Needed: one cover for the open tub of a model buggy, which also carries the frame above it.

Datum: x from the centreline, positive to the car's left, y behind the front axle, z up from the tub's rim.

1. The rim is 84 mm wide from y = 68 to 212 and narrows to 62 mm at y = 48. It is level behind y = 56 and falls 10 mm by y = 48. Its walls are 2.5 mm thick.
2. Tapped columns for 2.9 mm screws stand at x = ±35, y = 80 and 182.
3. The frame's four lugs sit at x = ±36, y = 128 and 196, undersides at z = 21.5, and are screwed from above. Any one may take a 30 N sideways knock.
4. A circuit board, 58 x 80 mm, centred at y = 150, must lift out with this part in place. Its lid, 62.6 x 108 mm, is held by two 2.9 mm screws at (8, 198) and (−8, 102).
5. A flat-oval wiring loom, 28 x 16 mm, comes up at (14, 78).

The deck is a 2.5 mm plate that follows the rim, with a ramp at the front where the rim drops. Posts above and bosses below suit a PA12 powder print, which needs no tool for a single piece.

An opening of 59.6 x 85 mm lets the board out. It leaves a rail 12.2 mm wide on each side, enough for the frame's posts. These are 8.6 mm in diameter and 19 mm tall, so they meet the lugs at z = 21.5. If one post takes the whole knock, its foot sees 30 x 19 / 62 = 9 MPa.

The rail under a front post needs more than the plate's 2.5 mm, because the knock twists it. Of 30 x 20 = 600 N mm, about three quarters would go to the near end of the opening: 450 / (0.29 x 12.2 x 2.5²) = 20 MPa in shear. PA12 bears about 28 MPa, and the opening's square corners would use up that margin. Each rail is therefore thickened to 5 mm from below, between x = 30 and 39.2 and from y = 100 to 176. Even if the near end then takes the whole twist, the shear is 600 / (0.24 x 9.2 x 5²) = 11 MPa, which leaves a factor of 2.5 for the corners. Behind y = 176 the rail stays 2.5 mm thick, to clear the tub's screw column; at most a quarter of the twist gets there, which makes 7 MPa.

The thicker parts drop 2.5 mm inside the tub's walls with 0.3 mm of play and locate the plate before it is screwed down. Short bosses under the plate give the lid's screws some depth. The loom passes through a 30 x 18 mm slot with round ends. Its upper and lower edges are rounded by 0.5 mm, as square ones can chafe the wires.

The model, in build123d:

```python
"""Deck. The tub's rim, which is z = 0 in the brief, lies at z = 87.5 here."""

from build123d import *

CUT, COMMON = Mode.SUBTRACT, Mode.INTERSECT
HANGING = (Align.CENTER, Align.CENTER, Align.MAX)
UP = (0, 0, 1)
SIDES = (1, -1)
WALL = 2.5
PLAY = 0.3  # between the thickened rails and the tub's walls
CLEAR, PILOT, BOSS = 3.2, 2.3, 7.6  # for 2.9 mm tapping screws


def facing(point, way, across=None):
    """A place whose z axis points along way."""
    return Location(Plane(origin=point, x_dir=across, z_dir=way))


def pairs(points, way):
    """Places on the left side, each followed by its twin on the right."""
    return [facing((s * x, y, z), way) for x, y, z in points for s in SIDES]


TUB_PLAN = [(31, -9), (31, 48), (42, 68), (42, 212)]
TUB_FRONT, BAY_HALF, DECK_FRONT, TUB_HALF, TUB_BACK = TUB_PLAN[0][1], *TUB_PLAN[1], *TUB_PLAN[3]
BAY_TOP = 77.5
TUB_TOP = 87.5
RAMP_END = 56
COLUMNS = [(35, 80), (35, 182)]
DRIVER_SIZE = (58, 80)
DRIVER_AT = (0, 150, 70.5)
BOARD_WELL = (DRIVER_SIZE[0] + 1.6, 85)
LOOM_HOLE = (14, 78)
DECK_SCREWS = pairs([(x, y, TUB_TOP + WALL) for x, y in COLUMNS], UP)
LID_SCREWS = [facing((s * 8, DRIVER_AT[1] + s * 48, TUB_TOP + 2 * WALL), UP) for s in SIDES]
FRAME_LUG_T = 5
FRAME_PATH = [(16.7, -93, 74), (48.5, 70, 106), (52, 120, 114), (52, 211, 114)]
FRAME_SCREWS = pairs([(36, 128, FRAME_PATH[-1][2]), (36, 196, FRAME_PATH[-1][2])], UP)


def block(xs, ys, zs, mode=Mode.ADD):
    with Locations((min(xs), min(ys), min(zs))):
        Box(*(abs(b - a) for a, b in (xs, ys, zs)), align=Align.MIN, mode=mode)


def holes(places, d, depth):
    with Locations(*places):
        Cylinder(d / 2, depth, align=HANGING, mode=CUT)


def bosses(places, d, start, end):
    """Round bosses under screws, from start to end below their heads."""
    with Locations(*(place * Pos(Z=-start) for place in places)):
        Cylinder(d / 2, end - start, align=HANGING)


def slab(plane, outline, span, mode=Mode.ADD, radius=0):
    """A polygon on Plane.XY, YZ or XZ, extruded over a span of the third coordinate."""
    with BuildSketch(plane.offset(span[0] * sum(plane.z_dir))) as sketch:
        Polygon(*outline, align=None)
        if radius:
            fillet(sketch.vertices(), radius)
    extrude(sketch.sketch, span[1] - span[0], dir=[abs(v) for v in plane.z_dir], mode=mode)


def whole(half):
    """An outline from its left half."""
    return [*half, *((-p[0], *p[1:]) for p in reversed(half) if p[0])]


top = TUB_TOP + WALL
with BuildPart() as deck:
    slab(Plane.XY, whole(TUB_PLAN[1:]), (BAY_TOP, top), radius=2)
    slab(Plane.YZ, [(DECK_FRONT + 0.2, BAY_TOP + 0.4), (RAMP_END - 0.1, TUB_TOP), (TUB_BACK, TUB_TOP), (TUB_BACK, top), (RAMP_END - 1.2, top), (DECK_FRONT + 0.2, BAY_TOP + 4.2)], (-50, 50), COMMON)
    slab(Plane.YZ, [(DECK_FRONT + 1, BAY_TOP + 4), (RAMP_END, top - 1), (RAMP_END + 12, top - 1), (RAMP_END + 12, top + 1), (RAMP_END - 3, top + 1), (DECK_FRONT + 1, BAY_TOP + 8)], (-21, 21))  # raised middle of the ramp
    for s in SIDES:  # thickens the rails beside the opening against twist, and locates the deck in the tub
        block((s * 30, s * (TUB_HALF - WALL - PLAY)), (100, 176), (TUB_TOP - WALL, TUB_TOP))
    bosses(FRAME_SCREWS, BOSS + 1, FRAME_LUG_T, FRAME_PATH[-1][2] - top)
    holes(FRAME_SCREWS, PILOT, 14.5)
    holes(DECK_SCREWS, CLEAR, WALL)
    with BuildSketch(Plane.XY.offset(top)):
        with Locations(LOOM_HOLE):
            SlotOverall(30, 18)
    extrude(amount=-WALL, mode=CUT)
    x, y = LOOM_HOLE
    rims = deck.edges().filter_by_position(Axis.X, x - 15.5, x + 15.5).filter_by_position(Axis.Y, y - 9.5, y + 9.5).group_by(Axis.Z)
    fillet(rims[0] + rims[-1], 0.5)  # keeps the slot from chafing the wires
    bosses(LID_SCREWS, BOSS, WALL, 10.5)
    holes(LID_SCREWS, PILOT, 11)
    with Locations((0, DRIVER_AT[1], top)):  # the driver board lifts out here
        Box(*BOARD_WELL, 2 * WALL, mode=CUT)

result = deck.part
```
